This part seals the gap between a diode's copper terminal and the ceramic ring round it, while letting the terminal rise and fall by 0.02 mm as the diode heats and cools 40,000 times. It rests on the ceramic's ledge, taken as zero, which has a 23 mm bore inside a recess of 27.4 mm diameter and 3.2 mm depth; the terminal's 12 mm spigot passes through it, and a 14.5 mm shoulder above must stand on it at 2.2 mm during brazing. The lead's pull is carried elsewhere, soft potting lies above, dry nitrogen below, and the supply must cover 20,000 a year.

It has to be tight but yielding, so I make it a thin diaphragm of 0.35 mm soft copper, which also brazes well to the terminal and the metallised ceramic. At this volume it is blanked with a pilot hole, and a punch opens the hole into a collar.

The flange is 27 mm across and lies 2 mm wide on the ledge. The collar, 12.1 mm inside and 2.2 mm high, gives the spigot a long brazed joint and carries the shoulder. Between them 5.1 mm of flange is free to bend.

The root is rounded, 0.7 mm inside the bend and 1.05 mm outside, for the draw and to avoid a sharp corner where it flexes. The 0.02 mm stroke should take about 50 N. That and the fatigue life are to be tested.

The part in OpenSCAD (millimetres):

```openscad
// Cap cup.

$fn = 96;

BRAZE = 0.1;  // across, for the filler in round joints
// brazed at rim and collar, a diaphragm between them
CUP_D = 27;
CUP_H = 2.2;
CUP_T = 0.35;
CUP_R = 0.7;
SPIGOT_D = 12;
CUP_BORE = SPIGOT_D + BRAZE;

inner = CUP_BORE / 2;
outer = CUP_BORE / 2 + CUP_T;

// points of a quarter arc about c, from angle a to angle b
function arc(c, r, a, b, n = $fn / 4) =
    [for (i = [0 : n]) let (t = a + (b - a) * i / n) c + r * [cos(t), sin(t)]];

module section() {
    bend = [outer + CUP_R, CUP_T + CUP_R];  // both radii share this centre
    polygon(concat(
        [[CUP_D / 2, 0], [CUP_D / 2, CUP_T]],
        arc(bend, CUP_R, 270, 180),
        [[outer, CUP_H], [inner, CUP_H]],
        arc(bend, CUP_R + CUP_T, 180, 270)
    ));
}

module cup() {
    rotate_extrude() section();
}

cup();
```
